Three circuit boards in an outdoor drone each lie under a plastic lid on a sheet-metal tray. This seal closes the joint between lid and tray.

- Datum: the lid's middle.
- The lid's flange is 182 x 80 mm; its opening is 155 x 69 mm.
- Four screws at x = ±86, y = ±24 pull the flange down on round stops, 7 mm across, which hold it 2 mm above the tray.
- The board inside measures 150 x 64 mm.
- The tray is only 1.5 mm thick and must not bow between the screws. A rib, a bent-up flange or a frame beam stiffens it beside the ring's long sides; the one side without has a keel under its middle.
- It must keep out dust and water jets (IP65) from -10 to 40 °C, and stay in place when the lid is lifted.
- Needed: 900 a year.

The thin tray decides the material: a stiff seal would push it away between screws 172 mm apart. I choose soft closed-cell EPDM foam, at most 35 kPa when squeezed by a quarter. Over about 2260 mm² that is 79 N for the whole ring, and somewhat more at the full squeeze. Soft foam alone isn't enough: its 0.175 N/mm along a long side, if it kept up, would bow a bare strip of the tray, 40 mm wide, by about 2.5 mm between the screws. The tray's stiffeners beside the ring must hold it flat, and have to stay there.

The foam is 3 mm thick, so the 2 mm stops squeeze it by a third. The ring is 5 mm wide and 164 x 78 mm outside, which keeps its outer edge under the flange and 0.5 mm inside the stops. Its opening of 154 x 68 mm clears the board by 2 mm on each side. The corners are rounded, 9 mm outside and 4 mm inside, so the width stays even.

A steel-rule die cuts it in one piece from self-adhesive sheet. There is no joint to leak, and the glue holds it on the tray.

The model, in FreeCAD:

```python
"""Lid gasket."""

import FreeCAD as App
import Part
from FreeCAD import Vector

GASKET = (164, 78, 9)
GASKET_W = 5
GASKET_T = 3


def pane(x, y, w, h, r):
    """A plate of the gasket's thickness, centred on (x, y), with rounded corners."""
    plate = Part.makeBox(w, h, GASKET_T, Vector(x - w / 2, y - h / 2, 0))
    uprights = [e for e in plate.Edges if e.BoundBox.ZLength > GASKET_T / 2]
    return plate.makeFillet(r, uprights)


length, width, radius = GASKET
GASKET_OUTSIDE = pane(0, 0, length, width, radius)
GASKET_INSIDE = pane(0, 0, length - 2 * GASKET_W, width - 2 * GASKET_W, radius - GASKET_W)

gasket = GASKET_OUTSIDE.cut(GASKET_INSIDE)

result = gasket
Part.show(result)
```
